Two upright plates at the foot of a small underwater arm need tying together at the front, so that the one carrying the shoulder can't lean sideways. They are 6 mm thick, with their mid-planes 60 mm apart, and each has an M3 thread in its front edge at the same height.

When the arm folds, its fingers come down in front of these edges. You have 14 mm of depth there, 144 mm of width between the collars of two battery housings, and 20 mm of height. The side load is small: the arm and its payload weigh about 20 N, and act some 30 mm beside the shoulder plate. Beyond the uprights, each side should offer a spare eye for an M4 screw or a cord; nothing is fixed to it yet. Sea water, rinsed after use; three pieces a year.

A straight bar across the two front edges turns the uprights into a closed frame with the base below them. The leaning moment is only 20 × 0.03 = 0.6 N·m, so a bar 13 high and 8 thick is stiff without any calculation of its own.

The thickness is set by the screws. Each M3 head sinks 3.2 mm into a counterbore, which keeps the front face smooth for the passing fingers and leaves 4.8 mm of metal under the head. The bar uses 8 of the 14 mm available.

The screws stand 60 mm apart. The bar runs on to 140 mm and has a 4.5 mm hole near each end, 62 mm from the middle.

It is milled from 6061 plate with 2 mm corner radii and anodised, which suits the aluminium uprights in salt water.

CAD program (CadQuery, mm):

```python
"""Base bar, drawn lying on its back: z runs forward from the uprights' front edges, y up, and the origin is the middle of the back face."""

import cadquery as cq

CLEAR = {2.5: 2.9, 3: 3.4, 4: 4.5, 5: 5.5, 6: 6.6}
M3_SEAT = (6.2, 3.2)
CHEEK = 6
CHEEK_X = 27
CHEEK_MID = CHEEK_X + CHEEK / 2
BAR = (140, 13, 8)
BAR_EYE_X = 62

result = (
    cq.Workplane("XY")
    .box(*BAR, centered=(True, True, False))
    .edges("|Z")
    .fillet(2)
    .faces(">Z")
    .workplane(origin=(0, 0, BAR[2]))
    .pushPoints([(s * CHEEK_MID, 0) for s in (-1, 1)])
    .cboreHole(CLEAR[3], *M3_SEAT)
    .faces(">Z")
    .workplane(origin=(0, 0, BAR[2]))
    .pushPoints([(s * BAR_EYE_X, 0) for s in (-1, 1)])
    .hole(CLEAR[4])
)
```
